A standard servo drives each landing leg of our drone. It hangs on two posts, one under each pair of ears, and I need that post.

Datum: the underside of the hood above is z = 0, and the face against the servo's ears is y = 0, with the post behind it at positive y. The hood is 2 mm thick, and an M3 x 8 screw comes down through it at y = 12.5. The ears are 2.5 mm thick, with two M3 x 8 screws at z = -8.1 and z = -18.1, on the same x as the hood's screw. The servo's case begins 4.5 mm to one side of that line.

The servo stalls at 2 N m. It turns the leg's crank by a single pin, 14 mm from its shaft and 18 mm in front of y = 0, so the pin pushes with 143 N. The ear holes are 49.5 mm apart, and the shaft lies 14.65 mm inside the nearer ones. With the pin on that side, the nearer post sees up to 141 N up or down. Quantity: 2000 a year.

Three tapped holes in a small block are all this needs. It is sawn from 6 × 16 mm flat bar of 6061-T6 aluminium in 22 mm lengths, so four of its faces come finished from the bar.

The 6 mm width leaves 1.5 mm to the servo's case. The length puts 2.4 mm of metal below the lower ear screw.

The 16 mm depth comes from keeping the threads apart. The ear screws' holes go 9 mm in from the front. The hood's screw comes down at y = 12.5 and its hole starts at y = 11, so 2 mm of metal remains between them. An M3 × 8 screw has 5.5 mm of thread behind the ear and 6 mm under the hood, ample for 141 N. The hood's screw has the hardest pull, when the pin presses the servo down. If one post took it all, it would tip on its rear edge, 3.5 mm behind the screw, and pull with 141 × (18 + 16) / 3.5 = 1.4 kN. Even a button-head M3 of class 8.8 holds 3.2 kN, and 6 mm of thread in this aluminium holds more than that. The post is tumbled and anodised.

The part in OpenSCAD (millimetres):

```openscad
// Servo post.

$fn = 96;

LOWER_Z = 366;
LEG_L = 339;
LEG_LEAN = 27.5;
BUFFER_D = 26;
LINK_ON_LEG = [-9, -41];
CRANK = 24;
LINK = 75;
STRUT_ANGLE = 53;
PAST_CENTRE = 5;
HOOD_T = 2;
SERVO_PITCH = [49.5, 10];
SERVO_POST = [6, 16, 22];
SERVO_POST_SCREW = 12.5;
SIDES = [-1, 1];

// Heights up the linkage: leg, strut, knee, servo axis
LEG_Z = BUFFER_D / 2 + LEG_L * cos(LEG_LEAN);
STRUT_Z = LEG_Z + LINK_ON_LEG[0] * sin(LEG_LEAN) + LINK_ON_LEG[1] * cos(LEG_LEAN);
KNEE_Z = STRUT_Z + LINK * sin(STRUT_ANGLE);
SERVO_AXIS_Z = KNEE_Z + CRANK * sin(STRUT_ANGLE - PAST_CENTRE);
ROD_THREAD = 9;

eps = 0.01;

module post() {
    wide = SERVO_POST[0];
    deep = SERVO_POST[1];
    high = SERVO_POST[2];

    difference() {
        translate([-wide / 2, 0, -high])
            cube([wide, deep, high]);

        translate([0, SERVO_POST_SCREW, -ROD_THREAD])
            cylinder(r = 1.5, h = ROD_THREAD + eps);

        for (side = SIDES)
            translate([0, 0, SERVO_AXIS_Z - LOWER_Z + HOOD_T + side * SERVO_PITCH[1] / 2])
                rotate([90, 0, 0])
                    cylinder(r = 1.5, h = 2 * ROD_THREAD, center = true);
    }
}

post();
```
